- Shows the person filling a blowlamp when to stop, leaving a quarter of the tank for air.
- Datum: tank axis and ground plane. Correct fuel level: 75 mm.
- The user looks straight down through a 17 mm filler opening, centred 32 mm from the axis at about 102 mm height.
- It can be held only by the tank's brass wall, of inside radius 42.7 mm at 75 mm height, leaning inward 1.2 degrees going up. The wall is straight up to 92 mm.
- It goes in from below before the tank is closed, and can't be reached afterwards.
- No load but splashing fuel and knocks in transport; always in paraffin or its vapour.
- 20,000 a year, at very low cost.

The mark must lie plumb under the filler, 32 mm from the axis, so something has to reach about 11 mm in from the wall. A bent strip does that in one piece. Its shelf has its top face at 75 mm and a 4 mm eye at 32 mm. Fuel welling up in the eye is easier to see than a line on a wet wall.

The leg runs 15 mm up the wall, ends near 90 mm, below the shoulder's curve, and gives a long braze. The strip is 7 mm wide: against a 42.7 mm radius its flat back stands off by only 3.5²/(2 × 42.7) = 0.14 mm in the middle, which braze fills. That width also leaves 1.5 mm beside the eye.

I blank and pierce it from 0.8 mm C260 brass, bend it at 1 mm inside radius and tumble off the burrs. The shelf's rounded tip leaves no sharp corners.

The part in CadQuery (millimetres):

```python
"""Level tab."""

from math import cos, radians, sin, sqrt, tan
import cadquery as cq

TANK_T = 1
TANK_R = 45.3
TANK_LEAN = 1.2
FILL_Z, TAB_EYE_AT, TAB_EYE = 75, 32, 4  # fuel wells up in the level tab's eye, plumb under the filler, when a quarter is left for air
TAB_T, TAB_W, TAB_LEG, TAB_R = 0.8, 7, 15, 1
UP_WALL = cq.Vector(-sin(radians(TANK_LEAN)), cos(radians(TANK_LEAN)))
OFF_WALL = cq.Vector(-cos(radians(TANK_LEAN)), -sin(radians(TANK_LEAN)))


def wall_r(z):
    return TANK_R - z * tan(radians(TANK_LEAN))


def tab_corners():
    """The middle of the strip, in (r, z), from the top of its leg on the tank's wall to the tip of its shelf."""
    z = FILL_Z - TAB_T / 2
    knee = cq.Vector(sqrt((wall_r(z) - TANK_T) ** 2 - (TAB_W / 2) ** 2) - TAB_T / 2, z)
    return [knee + UP_WALL * TAB_LEG, knee, cq.Vector(TAB_EYE_AT - TAB_W / 2, z)]


top, knee, tip = tab_corners()
half_t = cq.Vector(0, TAB_T / 2)
miter = cq.Vector(-TAB_T / 2 * tan(radians(45 + TANK_LEAN / 2)), TAB_T / 2)
inner, outer = knee + miter, knee - miter
profile = [
    top + OFF_WALL * (TAB_T / 2),
    inner,
    tip + half_t,
    tip - half_t,
    outer,
    top - OFF_WALL * (TAB_T / 2),
]

# Bent strip with round ends
tab = (
    cq.Workplane("XZ")
    .polyline([(p.x, p.y) for p in profile])
    .close()
    .extrude(TAB_W / 2, both=True)
)
tab = tab.edges(cq.selectors.NearestToPointSelector((inner.x, 0, inner.y))).fillet(TAB_R)
tab = tab.edges(cq.selectors.NearestToPointSelector((outer.x, 0, outer.y))).fillet(TAB_R + TAB_T)
tab = (
    tab.edges()
    .filter(lambda e: e.geomType() == "LINE" and abs(e.Length() - TAB_T) < 1e-3)
    .fillet(TAB_W / 2 - 0.5)
)

eye = (
    cq.Workplane("XY", origin=(TAB_EYE_AT, 0, FILL_Z))
    .circle(TAB_EYE / 2)
    .extrude(-TAB_T)
)

result = tab.cut(eye)
```
